Users set a clamp's thickness and force by turning this part with finger and thumb, sometimes gloved. It runs in a collar threaded M10 × 1.5, 18.5 mm long, whose outer face is the datum. Its inner end supports a link's round steel heel, of 7.1 mm radius and 5 mm wide, which presses along the axis with 7.8 kN and rocks as the clamp closes.

On thin sheet the heel rests 46.5 mm inside the datum. From there it must be able to move 1.5 mm further in and 28.5 mm out, with at least one thread diameter still engaged. The setting must hold by itself. The handle round it is about 19 mm across. Make 50,000 a year.

The heel is already round, so the screw's end should be flat: a line contact 5 mm wide gives about 2,840 MPa, where a ball nose of 4 mm radius on a flat would give nearly four times that. Even so the tip needs hardening. I use 23MnB4 bolt steel at 44 HRC and expect it to bed in slightly at first use.

The plain tip is 8 mm across and 4 mm long, thinner than the thread's root, so a bruised end still passes through the collar. The whole screw is 65.5 mm long. With the heel 28.5 mm out, 11.7 mm of full thread is still engaged. Fully in, the knob stands 6.5 mm off the collar.

The knob is 18 mm across and 11 mm high, in line with the handle, with a crossed knurl of 32 teeth each way for gloved fingers. Heading and rolling form all of this without cutting. The thread stops short of the knob, at a neck with a 0.6 mm radius. Nothing stops the screw from being wound right out.

CAD program (build123d, mm):

```python
"""Adjusting screw, tip up, with z = 0 at the knob's inner face.

On thin sheet the collar's outer face, the brief's datum, lies at z = 8.
C, E and KNOB_TOP are measured from the moving jaw's pivot, with y toward the clamp's tips.
"""

from math import sqrt
from build123d import *

def turned(x, y, angle):
    point = Vector(x, y).rotate(Axis.Z, angle)
    return point.X, point.Y


C = Vector(-22.4, -29)  # link on the moving handle
LINK_L = 63.5
E = Vector(0, C.Y - sqrt(LINK_L**2 - C.X**2))  # the middle of the link's round heel
SHEET = 2  # handles
TUBE_BACK = 9.7
BACK = TUBE_BACK - 0.5
THREAD, PITCH = 10, 1.5  # ISO metric M10 x 1.5
KNOB_D, KNOB_H, KNOB_R, KNOB_TOP = 18, 11, 1.5, -150
NECK_D, NECK_L = THREAD - 0.65 * PITCH, 1.5 * PITCH
KNURL_TEETH, KNURL_DEPTH, KNURL_TWIST = 32, 0.4, 45
POINT_D, POINT_L, POINT_R, CONE_L = 8, 4, 0.5, 1.5  # the flat tip
HEEL_R = BACK - SHEET - 0.1  # of the link
SCREW_L = E.Y - HEEL_R - KNOB_TOP


def screw_section(thread_d=THREAD):
    cone = SCREW_L - POINT_L
    with BuildSketch(Plane.XZ) as section:
        with BuildLine():
            FilletPolyline((0, SCREW_L), (0, -KNOB_H), (KNOB_D / 2, -KNOB_H), (KNOB_D / 2, 0), (NECK_D / 2, 0), (NECK_D / 2, NECK_L), (thread_d / 2, NECK_L + 0.6),
                           (thread_d / 2, cone - CONE_L - 0.8), (NECK_D / 2, cone - CONE_L), (POINT_D / 2, cone), (POINT_D / 2, SCREW_L),
                           radius=[0, 0, KNOB_R, KNOB_R, 0.6, 0, 0, 0, 0, 0, POINT_R], close=True)
        make_face()
    return section.sketch


with BuildPart() as screw:
    revolve(screw_section(), Axis.Z)
    band = KNOB_H - 2 * KNOB_R
    with BuildSketch(Plane.XY.offset(KNOB_R - KNOB_H), mode=Mode.PRIVATE) as teeth:
        Circle(KNOB_D)
        Polygon([turned(KNOB_D / 2 + (0.1 if k % 2 else -KNURL_DEPTH), 0, 180 * k / KNURL_TEETH) for k in range(2 * KNURL_TEETH)], align=None, mode=Mode.SUBTRACT)
    for hand in (1, -1):
        add(Rot(Z=hand) * Solid.extrude_linear_with_rotation(teeth.sketch.face(), (0, 0, 0), (0, 0, band), hand * KNURL_TWIST), mode=Mode.SUBTRACT)

result = screw.part
```
